The outer rings of a thrust bearing pair have to be clamped in their housing. This part does it, from the front. Take the pair's front face as datum and measure forward.

The housing's thread is M22 × 0.75 and runs from 3.3 down to 0.2 mm; beyond it the bore is 21.25 mm across. The outer ring's face is solid from 19.8 mm to 21 mm across. Inside it, a nut 18.4 mm across turns with the rotor at 2,400 rpm. A fixed flange stands 3.5 mm ahead.

A pair may come up to 0.5 mm narrow and must still be clamped without shims. The largest thrust is 280 N forward. The part goes in after the rotor, so it can be reached only from the front. We need 1,500 a year.

The housing's thread ends 0.2 mm before the bearings, so the clamping face has to reach past it. A nose 20.8 mm across and 0.7 long does that. The thread's shoulder then stands 0.5 mm short of the housing's last thread, which is the take-up asked for narrow pairs.

The bore is 19 mm, 0.3 clear of the turning nut all round. That leaves 0.9 mm of wall at the nose, which touches only the outer ring.

I turn it from 303 tube, with thread and clamping face in one chucking so that the ring presses squarely. Between its chamfers 1.7 mm of thread carries 280 N: 280 / (π × 21.5 × 1.7 / 2) = 4.9 MPa. Two slots across the front, 2 mm wide and 0.8 deep, take a pin spanner past the rotor's end.

The model, in CadQuery:

```python
"""Bearing ring.

Its front is at z = 0 and z points back, so the clamping face, which meets the brief's datum, is at z = 3.
Names that end in _Y are measured back from the motor's mounting face.
"""

import cadquery as cq

LEAD_IN = 0.3
FRAME = 28
SHOULDER_D = 19  # behind and before the thrust bearings' outer rings
THRUST_Y = 8.5
RING_M = 22
RING_NOSE_D = 20.8
RING_NOSE_L = 0.7
RING_SLOT_W, RING_SLOT_DEEP = 2, 0.8  # for a pin spanner
SLEEVE_Y = 5.5
LOCK_L = THRUST_Y - SLEEVE_Y

shoulder = LOCK_L - RING_NOSE_L
ring = (
    cq.Workplane("XY")
    .circle(RING_M / 2)
    .extrude(shoulder)
    .edges("%CIRCLE")
    .chamfer(LEAD_IN)
    .faces(">Z")
    .workplane()
    .circle(RING_NOSE_D / 2)
    .extrude(RING_NOSE_L)
    .faces(">Z")
    .workplane()
    .hole(SHOULDER_D)
    .cut(cq.Workplane("XY").box(FRAME, RING_SLOT_W, RING_SLOT_DEEP, centered=(True, True, False)))
)

result = ring
```
